When a robot's joints are set to zero, the fitter wants to see at a glance that two links line up. Pins do the exact setting; this is the mark for the eye.
- It sits on a painted cast pad beside the joint, with a flat of about 14 by 25 mm on the smaller one. There are two such pads, 85 and 90 mm from their joints' axes.
- A line on it must run across the short side, to face a line scribed on the next link. At the pad 85 mm out, that line lies some 15 mm deeper than the tag; at the one 90 mm out, it stands about 50 mm in front of it.
- Readable to about a quarter of a degree.
- No threads can go into the pad; the wall behind is thin.
- Dust, spatter and wiping with rags.
- 400 a year, two per robot.

I make it a small tag of DC01 sheet, 10 by 24 and 0.8 thick, which fits on the flat of 14 by 25. It is bonded, since the pad takes no screws.

The laser engraves the line and cuts the outline in one setting, so the engraving costs almost nothing extra; the paint and lacquer below are work by hand. The line is 0.2 wide and 9 long, across the short side, and stops 0.5 from each edge. At 85 mm from the axis, 0.2 mm is 0.13°, finer than the quarter degree asked for. But the next link's line lies 15 mm deeper there, and an eye 5 mm too high at half a metre shifts the lines by 0.15 mm. With the line's own 0.2 that makes 0.35 mm, and at the deeper line, 70 mm from the axis, 0.29°: just over the quarter degree. Held level with the line, the eye reads to 0.16°. At the other pad a glance misses the quarter degree: across the step of 50 mm, an eye 5 mm too high at half a metre shifts the lines by 0.5 mm, which alone is 0.3°. There a small square carries the line across, with its stock on the tag and its blade's edge on the line. Its blade is 75 long, to reach past the step. The fitter scribes the next link's line along it when the zeros are set, and later stands it the same way, so a tilt of the cast pad drops out. The blade passes that line some 10 mm off, where the same eye errs by 0.1 mm; with the line's own 0.2 that makes 0.3 mm, or 0.2°. That is within the quarter degree, but it takes more than a glance. The square comes off before the joint moves, as the next link's stop sweeps past the tag.

It is 0.3 deep, so it survives wiping, and 0.5 of sheet is left under it. Corners of radius 1 and tumbled edges don't catch a rag. The tag is blackened, and that alone would leave the line black on black, too faint to see at a glance. So before the tag is bonded, the blackening's oil is washed off, the line filled with white paint and the face wiped clean. Blackening holds off rust only while it is oiled, and rags take the oil away, so a thin clear lacquer then goes over the face and edges.

CAD program (build123d, mm):

```python
"""Zero plate."""

import math
from collections import namedtuple
from build123d import *

Blank = namedtuple("Blank", "thickness outline holes windows bends", defaults=[(), (), ()])  # bends: (middle of the bend along x, angle)


def polar(r, angle, at=(0, 0)):
    return at[0] + r * math.cos(math.radians(angle)), at[1] + r * math.sin(math.radians(angle))


def rounds(*corners):
    """An outline is a list of circles (u, v, r) that a band runs round anticlockwise; r is negative where it is hollow.
    This gives the circles that fillet a polygon's corners (u, v, r)."""
    circles = []
    for (a, b, c) in zip(corners[-1:] + corners[:-1], corners, corners[1:] + corners[:1]):
        come, go = math.atan2(b[1] - a[1], b[0] - a[0]), math.atan2(c[1] - b[1], c[0] - b[0])
        turn = (go - come + math.pi) % math.tau - math.pi
        r = math.copysign(b[2], turn)
        circles.append((*polar(r / math.cos(turn / 2), math.degrees(come + turn / 2) + 90, b), r))
    return circles


def box_outline(u0, v0, u1, v1, r):
    return rounds((u0, v0, r), (u1, v0, r), (u1, v1, r), (u0, v1, r))


ZERO_PLATE, ZERO_LINE = Blank(0.8, box_outline(-5, -12, 5, 12, 1)), ((-4.5, 0), (4.5, 0))  # its line faces one that is scribed on the next link when the zeros are set


def way(face):
    return Vector(*[float(face[0] + "1") * (face[1] == a) for a in "XYZ"])


def spot(face, level, at=(0, 0)):
    u, v = at[:2]
    return Vector({"X": (level, u, v), "Y": (u, level, v), "Z": (u, v, level)}[face[-1]])


def facing(face, level, at=(0, 0), spin=0):
    """The place of a piece whose z looks the way of that face."""
    return Plane(spot(face, level, at), (0, 1, 0) if face[1] == "X" else (1, 0, 0), way(face)).location * Rot(0, 0, spin)


def band(circles):
    """The band runs straight from each circle to the next. This gives its arc round each: start, middle, end, and the angle that it turns."""
    runs = [math.degrees(math.atan2(b[1] - a[1], b[0] - a[0]) + math.asin((a[2] - b[2]) / math.dist(a[:2], b[:2]))) for a, b in zip(circles, circles[1:] + circles[:1])]
    turns = [(runs[k] - runs[k - 1]) % 360 if circle[2] > 0 else -((runs[k - 1] - runs[k]) % 360) for k, circle in enumerate(circles)]
    return [(*[polar(circle[2], runs[k - 1] + turns[k] * t - 90, circle) for t in (0, 0.5, 1)], turns[k]) for k, circle in enumerate(circles)]


def contour(circles, inset=0.0, axis="Z", level=0.0):
    circles = [(u, v, r - inset) for u, v, r in circles]
    if len(circles) == 1:
        return Wire.make_circle(circles[0][2], Plane(facing("-Y" if axis == "Y" else "+" + axis, level, circles[0])))
    arcs = [[spot(axis, level, p) for p in arc[:3]] for arc in band(circles)]
    return Wire([edge for arc, after in zip(arcs, arcs[1:] + arcs[:1]) for edge in (Edge.make_three_point_arc(*arc), Edge.make_line(arc[2], after[0]))])


def block(x0, y0, z0, x1, y1, z1):
    return Solid.make_box(x1 - x0, y1 - y0, z1 - z0, Plane((x0, y0, z0)))


def blank_face(blank):
    return Face(contour(blank.outline), [*(contour([(u, v, d / 2)]) for u, v, d in blank.holes), *map(contour, blank.windows)])


(x0, y), (x1, _) = ZERO_LINE
with BuildPart() as plate:
    extrude(blank_face(ZERO_PLATE), amount=ZERO_PLATE.thickness, dir=(0, 0, 1))
    add(block(x0, y - 0.1, ZERO_PLATE.thickness - 0.3, x1, y + 0.1, ZERO_PLATE.thickness), mode=Mode.SUBTRACT)  # engraved; after blackening it is filled with white paint and lacquered over

result = plate.part
```
